To hear past its own tracks, a mine-inspection crawler that can also fly carries its microphone on a mast. The mast stands on a 2 mm thick shelf, whose top is the datum, on an M4 stud that rises 6 mm. A circuit board is lowered over it later; its 13 mm hole lies 15 to 16.6 mm up, and the mast must not touch it. At the top, 65 to 85 mm above the shelf, sits a 6 mm capsule in a rubber boot 9 mm in diameter and 4 mm high. Two 0.8 mm leads come down from there, protected, and leave sideways below the board through a rubber grommet made for a 3 mm hole. If the craft rolls over, the tip takes 45 N sideways. It is damp and dusty; five are made a year.

The leads need shelter and the tip takes a roll-over, so a tube answers both. It is turned from 6061-T6 bar, 11 mm across and 74 mm tall, which leaves 1 mm all round in the board's hole.

An 8 mm bore runs down from the top and widens to 9 mm over the last 4 mm as a seat for the boot. A 3 mm side hole, 11.5 mm up, lets the leads out under the board. A bar pushed through it also tightens the mast on its stud.

The moment at that hole is 45 N × 62.5 mm = 2.8 N·m, which makes about 40 MPa in what is left of the tube. Below the bore's drill point, 7 mm up, the mast is solid apart from the M4 thread.

The foot widens to 13 mm. With a contact radius near 6 mm, the stud's pull in a roll-over stays around 550 N. Black anodising keeps off the damp.

The part in CadQuery (millimetres):

```python
"""Microphone mast."""

import cadquery as cq

MAST_D = 11
MAST_L = 74
MAST_CHAMFER = 0.4
MAST_FOOT_D = 13
MAST_FOOT_H = 3
MAST_STUD_D = 4
MAST_BORE, MAST_FLOOR, MAST_WAY, MAST_WAY_Z = 8, 9.5, 3, 11.5
BOOT_D = 9
BOOT_H = 4

step = (MAST_FOOT_D - MAST_D) / 2
mast = (
    cq.Workplane("XY")
    .circle(MAST_FOOT_D / 2)
    .extrude(MAST_FOOT_H + step)
    .faces(">Z")
    .chamfer(step)
    .faces(">Z")
    .workplane()
    .circle(MAST_D / 2)
    .extrude(MAST_L - MAST_FOOT_H - step)
    .faces("<Z or >Z")
    .edges()
    .chamfer(MAST_CHAMFER)
    .faces(">Z")
    .workplane()
    .hole(MAST_STUD_D)  # M4
)

# seat of the boot, and the bore with its drill point
seat = MAST_L - BOOT_H
bore = (
    cq.Workplane("XZ")
    .polyline([
        (0, MAST_L),
        (0, MAST_FLOOR - 0.3 * MAST_BORE),
        (MAST_BORE / 2, MAST_FLOOR),
        (MAST_BORE / 2, seat),
        (BOOT_D / 2, seat),
        (BOOT_D / 2, MAST_L),
    ])
    .close()
    .revolve(360, (0, 0, 0), (0, 1, 0))
)

# way of the leads; a tommy bar in it tightens the mast
way = cq.Workplane("XZ", origin=(0, 0, MAST_WAY_Z)).circle(MAST_WAY / 2).extrude(-MAST_D)

result = mast.cut(bore).cut(way)
```
